Where a spectrometer's light tubes enter one of its boxes, a plate has to join tubes, box and spacecraft wall. Two are needed a year, one for each box.

Origin at the box's centre, y towards the spacecraft.
- Box: 540 mm in x, 370 mm in y outside. Its walls have M4 threads at (±198, ±177) and (±262, 0).
- Tubes: two racetrack sections, 220 mm in x by 290 mm in y, centred at x = ±140. They pass right through the plate.
- Spacecraft wall: at y = 245. Angle brackets on it lie against the planes x = ±270, each with one M6 screw at y = 213 that reaches in 14 mm.

At launch each bracket passes up to 2.5 kN. Don't touch the wall itself.

One flat plate can meet all three neighbours. I cut it from 12.7 mm 6061-T6 by laser, then drill it and tap its edges. The bracket screws set the thickness: an M6 thread in the edge has 3.3 mm of metal on each side. The threads are 16 mm deep.

The body follows the box, 540 × 370 mm. Two ears, each 60 mm wide, reach back to y = 235 to bring the bracket threads to their place, and stop 10 mm short of the wall.

The tube openings are 0.1 mm larger all round, for the glue. They leave a 59.8 mm bridge in the middle and 19.9 mm at each side. The side strips are the narrowest part, and the 4.5 mm screw holes at x = ±262 keep 9.6 mm to the opening.

The part in build123d (millimetres):

```python
"""SUMER flange: it takes the tubes and reaches back to the angle brackets on the spacecraft's wall.

x and y start at the box's centre, z at the plate's lower face. The "base" and "roof" branches are for the box's end plates and do nothing here.
"""

from build123d import *

PLATE = 12.7
BOND = 0.1  # glue line
PITCH = {3: 0.5, 4: 0.7, 5: 0.8, 6: 1.0, 8: 1.25, 12: 1.75, 16: 1.5}
CLEAR = {3: 3.4, 4: 4.5, 5: 5.5, 6: 6.6, 8: 9, 12: 13}
TOWER = 660
BARREL_D = 100
CAMERA_SCREW = 65
CAMERA_BACK_SCREW = 40
DOOR_AXIS = (-80, 28)
DOOR_SCREWS = (-45, 25)
SUMER_Y = -905
SUMER_WIDTH = 540
SUMER_DEPTH = 370
SUMER_WALL = 16
SUMER_SCREW_X = 198
TUBE_SECTION = (220, 290)
TUBE_X = 140
SUMER_APERTURE = (130, -75)
FOOT_SCREW = 32
LEAD_HOLE = 16
DOWN = (Align.CENTER, Align.CENTER, Align.MAX)
SIGNS = (-1, 1)


def facing(point, z_dir, x_dir=None):
    """A place at this point whose z axis points along z_dir."""
    return Location(Plane(point, x_dir=x_dir, z_dir=z_dir))


def bolt_circle(radius, count, z=0, start=0, under=False):
    return [Rot(0, 0, start + 360 * k / count) * Pos(radius, 0, z) * Rot(180 * under, 0, 0) for k in range(count)]


def drilled(places, diameter, depth):
    with Locations(*places):
        Cylinder(diameter / 2, depth, align=DOWN, mode=Mode.SUBTRACT)


def tapped(places, thread, depth):
    """Blind tapped holes, with the tap drill three pitches deeper."""
    drilled(places, thread, depth)
    drilled(places, round(thread - PITCH[thread], 1), depth + 3 * PITCH[thread])


def door_screws(z):
    return [Pos(x, DOOR_AXIS[0], z) * Rot(180, 0, 0) for x in DOOR_SCREWS]


def camera_screws(z, apart=CAMERA_SCREW):
    return bolt_circle(apart, 2, z, 0, True)


SUMER_BACK = -TOWER - SUMER_Y
END_SCREWS = [Pos(s * SUMER_SCREW_X, t * (SUMER_DEPTH - SUMER_WALL) / 2, 0) for s in SIGNS for t in SIGNS] + [Pos(s * (SUMER_WIDTH - SUMER_WALL) / 2, 0, 0) for s in SIGNS]
kind = "flange"

with BuildPart() as plate:
    with BuildSketch():
        Rectangle(SUMER_WIDTH, SUMER_DEPTH)
        if kind == "flange":
            with Locations(*((s * (SUMER_WIDTH / 2 - 30), SUMER_DEPTH / 2) for s in SIGNS)):
                Rectangle(60, 2 * (SUMER_BACK - SUMER_DEPTH / 2 - 10))
            with GridLocations(2 * TUBE_X, 0, 2, 1):
                SlotOverall(TUBE_SECTION[1] + 2 * BOND, TUBE_SECTION[0] + 2 * BOND, 90, mode=Mode.SUBTRACT)
        if kind == "base":
            with Locations((-TUBE_X, 0)):
                Circle(LEAD_HOLE / 2, mode=Mode.SUBTRACT)
        if kind == "roof":
            with Locations(SUMER_APERTURE):
                Circle(BARREL_D / 2, mode=Mode.SUBTRACT)
    extrude(amount=PLATE)
    drilled([Pos(0, 0, PLATE) * p for p in END_SCREWS], CLEAR[4], PLATE)
    if kind == "flange":
        tapped([facing((s * SUMER_WIDTH / 2, SUMER_BACK - FOOT_SCREW, PLATE / 2), (s, 0, 0)) for s in SIGNS], 6, 16)
    if kind == "base":
        drilled([Pos(-TUBE_X, 0, 0) * p for p in camera_screws(0, CAMERA_BACK_SCREW)], CLEAR[5], PLATE)
    if kind == "roof":
        drilled([Pos(*SUMER_APERTURE, 0) * p for p in door_screws(0)], CLEAR[4], PLATE)

result = plate.part
```
